This part closes the top of the robot's column and carries the deck's sheet metal head. Its upper face is the datum, and the head lies on it.

Below is an aluminium tube, 150 mm outside and 142 mm inside, which ends 4 mm under the datum. Above, the head's floor has four holes of 9 mm on a 78 mm square, two locating holes of 6.1 mm at 55 mm to either side of the axis, and a cable hole of 66 mm in the middle. The M8 screws come from above and reach 16 mm below the datum. Nobody can hold a nut inside the column.

The deck can bring about 70 N m of tilting moment. Its angle to the robot must return when it is refitted. One per robot, 100 a year.

With no access for nuts, the cap itself must hold the threads. I turn it from 6061-T6 in one piece with a spigot. The flange is 150 mm wide and 4 mm thick, flush with the tube. The spigot is 141.6 mm wide and reaches 8 mm into the bore, which centres the cap for welding.

Together they give the M8 threads 12 mm of depth, one and a half diameters. When the deck tilts over a corner, the moment pulls one screw with 70 / (2 x 0.055) = 640 N, which is little for that thread.

Two 6 mm holes take dowels that set the deck's angle. Threads and dowel holes are made after welding, so that its distortion can't move them. Dowels and screws alone also fit with the head turned by 180 degrees, which would swap the deck's two ends. So the flange's edge has a mark at the front, 2 mm wide and 1 mm deep, drilled after welding too. I ask the head's designer for the same mark in the underside of the head's floor, 80 mm ahead of the column's axis: with the head the right way round, it lies 5 mm ahead of the flange's mark. The column's foot also fits both ways round, so the column is bolted on with its mark to the robot's front. The cable way is 60 mm wide, and both its edges are broken by 1.5 mm to spare the cables.

The model, in build123d:

```python
"""Column cap, drawn upside down: the datum face lies on z = 0, and the spigot points up."""

import functools
from build123d import *

SIDES = (-1, 1)
CORNERS = [(a, b) for b in SIDES for a in SIDES]
COLUMN_D = 150
COLUMN_WALL, COLUMN_WAY = 4, 60
SPIGOT_D = COLUMN_D - 2 * COLUMN_WALL - 0.4
CAP_T, CAP_SPIGOT, CAP_HOLES, DOWEL_D, DOWEL_X = 4, 8, 78, 6, 55
MARK_D, MARK_DEPTH = 2, 1  # shows the front, in the flange's edge


def grid(dx, dy, x=0, y=0):
    return [(x + a * dx / 2, y + b * dy / 2) for a, b in CORNERS]


def holes(plane, spots, d, depth):
    """Cuts round holes from a plane, against its normal."""
    with BuildSketch(plane) as pattern:
        with Locations(*spots):
            Circle(d / 2)
    extrude(pattern.sketch, amount=-depth, mode=Mode.SUBTRACT)


def turned(profile):
    """Half the section of a round piece, from (diameter, z) points."""
    with BuildSketch(Plane.XZ) as section:
        Polygon(*[(d / 2, z) for d, z in profile], align=None)
    return section.sketch


def spigot_profile(outside, t, spigot):
    return [(outside, 0), (outside, t), (SPIGOT_D, t), (SPIGOT_D, t + spigot - 1), (SPIGOT_D - 2, t + spigot)]


def way_profile(height):
    """The cable way through a column flange, with both edges broken."""
    return [(COLUMN_WAY + 3, height), (COLUMN_WAY, height - 1.5), (COLUMN_WAY, 1.5), (COLUMN_WAY + 3, 0)]


DOWELS = [(s * DOWEL_X, 0) for s in SIDES]


@functools.cache
def make_column_cap():
    height = CAP_T + CAP_SPIGOT
    with BuildPart() as cap:
        revolve(turned(spigot_profile(COLUMN_D, CAP_T, CAP_SPIGOT) + way_profile(height)), Axis.Z)
        holes(Plane.XY.offset(height), grid(CAP_HOLES, CAP_HOLES), 8, height)
        holes(Plane.XY.offset(height), DOWELS, DOWEL_D, height)
        holes(Plane.ZX.offset(COLUMN_D / 2 + 1), [(CAP_T / 2, 0)], MARK_D, MARK_DEPTH + 1)  # upside down, the front lies at +y
    return cap.part


result = make_column_cap()
```
